When a wafer cassette stands on its feet, 25 wafers rest on two of these strips, one each side. Wafers are 200 x 0.725 mm, 53 g, at 6.35 mm pitch. The strip supports each rim at 100 mm radius, 33.5° below the horizontal diameter, and carries 11.8 N in all. A wafer sliding in can lean and arrive up to 2.0 mm off its slot's centre; it must still enter. Slot roots have to be 1.5 to 1.9 mm wide. The strip spans two brackets, 2.5 mm thick, with inner faces 161 mm apart. Each has a 5.15 x 2.65 mm slot, its length radial, centred 2.25 mm inside the support radius. Ovens reach 400 °C, and washing follows. We need 600 a year.

A leaning wafer decides the tooth length. With 8° flanks from a 1.8 mm root, 9 mm teeth would open to 4.23 mm below their rounded tips and accept only ±1.75 mm. Teeth 13 mm long open to 5.36 mm there and accept ±2.3 mm. The tips are rounded to 0.4 mm.

The strip is laser-cut from 2.5 mm 316L; the 1.8 mm root is 0.72 of the thickness, which our laser can hold. It stands radially, so the plain slot floors are tangent to the rim and the wafer touches in mid-thickness.

Behind the roots runs a 4.5 mm spine. Taken alone with free ends it sees 11.8 × 161 / 8 / 8.4 = 28 MPa. Shoulders beside the 5 mm tabs bear on the brackets and fix the slots lengthwise. The rest of each end stands 0.5 mm clear, so it rinses.

The part in CadQuery (millimetres):

```python
"""Lower comb."""

from math import radians, tan
import cadquery as cq

SHEET = 2.5
TAB = 5
TAB_SHOULDER = 0.75
SLOTS, PITCH = 25, 6.35
ROOT_WIDTH = 1.8
TOOTH = 9
FLANK_ANGLE = 8
SEAT_TOOTH, SEAT_TIP_R = 13, 0.4  # the lower combs' long, pointed teeth catch a leaning wafer
FLARE = 2 * tan(radians(FLANK_ANGLE))
SEAT_SLOT = [(0, ROOT_WIDTH), (SEAT_TOOTH, ROOT_WIDTH + SEAT_TOOTH * FLARE)]
COMB_LENGTH, SPINE = 160, 4.5
RINSE_GAP = 0.5  # open seam between a comb's end and its bracket
STRIP_MID = (SPINE - TOOTH) / 2
BRACKET_IN = COMB_LENGTH / 2 + RINSE_GAP
BRACKET_OUT = BRACKET_IN + SHEET


def toothed_strip(slot, tip_r, back, length, thickness):
    """A strip along y with the wafer slots: roots at x = 0, teeth toward -x."""
    tooth = slot[-1][0]
    flank = [(-depth, width / 2) for depth, width in slot]
    cutter = (
        cq.Workplane("XY")
        .polyline(flank + [(x, -y) for x, y in reversed(flank)])
        .close()
        .extrude(thickness)
        .val()
    )
    slots = (
        cq.Workplane("XY")
        .rarray(1, PITCH, 1, SLOTS)
        .eachpoint(lambda loc: cutter.moved(loc))
    )
    return (
        cq.Workplane("XY", origin=(-tooth, 0, 0))
        .box(tooth + back, length, thickness, centered=(False, True, False))
        .cut(slots)
        .edges("|Z")
        .edges("<X")
        .filter(lambda e: abs(e.Center().y) < length / 2 - 0.01)
        .fillet(tip_r)
    )


slot = SEAT_SLOT
tip_r = SEAT_TIP_R
thickness = SHEET

shoulders = (
    cq.Workplane("XY", origin=(STRIP_MID, 0, 0))
    .rarray(1, COMB_LENGTH + RINSE_GAP, 1, 2)
    .rect(TAB + 2 * TAB_SHOULDER, RINSE_GAP)
    .extrude(thickness)
)
tabs = (
    cq.Workplane("XY", origin=(STRIP_MID, 0, 0))
    .rarray(1, BRACKET_IN + BRACKET_OUT, 1, 2)
    .rect(TAB, SHEET)
    .extrude(thickness)
)

comb = toothed_strip(slot, tip_r, SPINE, COMB_LENGTH, thickness).union(shoulders).union(tabs)

result = comb
```
